In the cheek of a robot's wrist fork, two parallel shafts 70 mm apart bring motion from mitre gears in an oil room up to belt pulleys in a dry room, and one removable piece must carry both and close the oil room. Heights count from the gears' common axis: the cheek's floor is at 64 mm, with a round-ended opening of 134 × 64 mm in a belt room about 100 mm wide; the gears end at 44 mm, and the pulleys start at 89 mm on the first shaft and 70 mm on the second. Each shaft turns in a 15 × 32 × 9 mm bearing at the gear and another right under the pulley (15 × 35 × 11 mm on the first, 15 × 32 × 9 mm on the second), with a 20 × 28 × 6 mm lip seal between; belt pull loads each upper bearing with up to 550 N at as much as 4,300 rpm, and 1,500 are needed a year.

Gear mesh and sealing both depend on the four bores, so they belong in one piece. It is milled from 6061-T6 plate, with the bearing seats bored.

A flange of 144 × 92 × 6 mm lies on the cheek's floor and overlaps the opening all round. Flange sealant closes the joint. Below it a round-ended boss of 118 × 48 mm drops to 44 mm, 8 mm clear of the opening's edge, and holds both lower bearings.

The second shaft's upper bearing ends flush with the flange's top at 70 mm. The first needs 19 mm more, so only there does a 46 mm tower rise to 89 mm. A 28 mm bore through each axis takes the seal and leaves a shoulder for the bearings.

Six M5 screws hold the flange. A 5 mm hole for a round pin and a 4 mm hole for a diamond pin's head, at opposite edges, bring it back to the same gear mesh after service.

The model, in CadQuery:

```python
"""Bearing bridge."""

import cadquery as cq

CLEARANCE = {3: 3.4, 4: 4.5, 5: 5.5, 6: 6.6, 8: 9, 10: 11, 12: 13.5, 20: 22}
BEARINGS = {"6002": (15, 32, 9), "6002RS": (15, 32, 9), "6202RS": (15, 35, 11), "3202RS": (15, 35, 15.9), "6905": (25, 42, 9), "6905RS": (25, 42, 9),
            "6906RS": (30, 47, 9), "6807RS": (35, 47, 7), "6907RS": (35, 55, 10), "6813RS": (65, 85, 10)}  # RS: sealed and greased; the others run in oil
SEALS = {"Countershaft seal": (20, 28, 6), "Tube seal": (28, 37, 6), "Inner shaft seal": (16, 22, 3), "Pivot shaft seal": (20, 28, 6), "Swivel seal": (65, 80, 8)}
TIGHT = 0.0055  # on the radius of a bearing's seat: k5 on shafts, N7 in housings
HOUSED = {size: outside - 2 * TIGHT for size, (_, outside, _) in BEARINGS.items()}
LEAD = 0.6  # lead-in chamfer

CHEEK_FLOOR = 64
COUNTER_5_X, COUNTER_6_X = -260, -190
BRIDGE = (144, 92, 6)
BRIDGE_X = (COUNTER_5_X + COUNTER_6_X) / 2
BRIDGE_DOWELS = [(28, 40), (-28, -40)]
DOWEL = 5
SMALL_HEAD = 4  # of the 5 mm diamond pin, whose shoulder is kept under the piece that it locates
MITRE_BACK = 44
BELT_WIDTH = 15
BELT_PLAY = 1
PULLEY_FLANGE = 1
BELT_6_Z = 78.5
BELT_5_Z = 99
CHEEK_BELTS = (BELT_5_Z, BELT_WIDTH), (BELT_6_Z, 12)
UPPER_DECK, LOWER_DECK = (z - (width + BELT_PLAY) / 2 - PULLEY_FLANGE - 1 for z, width in CHEEK_BELTS)  # each pulley stands right on a bearing

TRACK_Z = MITRE_BACK + BEARINGS["6002"][2]  # the lower bearings' shoulder, where the seal's bore begins
BRIDGE_BORES = [(x - BRIDGE_X, 0) for x in (COUNTER_5_X, COUNTER_6_X)]
BRIDGE_BOSS, BRIDGE_TOP = (COUNTER_6_X - COUNTER_5_X + 48, 48), CHEEK_FLOOR + BRIDGE[2]
BRIDGE_TOWER = 46  # carries the long countershaft's upper bearing


def stepped_bore(spot, deck, size):
    """The lower bearing's seat, the seal's bore and the upper bearing's seat, each with its lead-in."""
    lower, seal, upper = HOUSED["6002"] / 2, SEALS["Countershaft seal"][1] / 2, HOUSED[size] / 2
    shoulder = deck - BEARINGS[size][2]
    return (
        cq.Workplane("XZ", origin=(*spot, 0))
        .polyline([
            (0, MITRE_BACK), (lower + LEAD, MITRE_BACK), (lower, MITRE_BACK + LEAD), (lower, TRACK_Z),
            (seal + LEAD, TRACK_Z), (seal, TRACK_Z + LEAD), (seal, shoulder),
            (upper, shoulder), (upper, deck - LEAD), (upper + LEAD, deck), (0, deck),
        ])
        .close()
        .revolve(360, (0, 0, 0), (0, 1, 0))
    )


# plate, with its screw and dowel holes
plate = (
    cq.Workplane("XY", origin=(0, 0, CHEEK_FLOOR))
    .box(*BRIDGE, centered=(True, True, False))
    .edges("|Z").fillet(9)
    .faces(">Z").workplane(origin=(0, 0, BRIDGE_TOP))
    .rarray(55, 80, 3, 2).hole(CLEARANCE[5])
    .faces(">Z").workplane(origin=(0, 0, BRIDGE_TOP))
    .pushPoints(BRIDGE_DOWELS[:1]).hole(DOWEL)
    .faces(">Z").workplane(origin=(0, 0, BRIDGE_TOP))
    .pushPoints(BRIDGE_DOWELS[1:]).hole(SMALL_HEAD)
)

boss = cq.Workplane("XY", origin=(0, 0, MITRE_BACK)).slot2D(*BRIDGE_BOSS).extrude(CHEEK_FLOOR - MITRE_BACK)
tower = cq.Workplane("XY", origin=(*BRIDGE_BORES[0], BRIDGE_TOP)).circle(BRIDGE_TOWER / 2).extrude(UPPER_DECK - BRIDGE_TOP)

bridge = (
    plate.union(boss).union(tower)
    .cut(stepped_bore(BRIDGE_BORES[0], UPPER_DECK, "6202RS"))
    .cut(stepped_bore(BRIDGE_BORES[1], LOWER_DECK, "6002RS"))
)

result = bridge
```
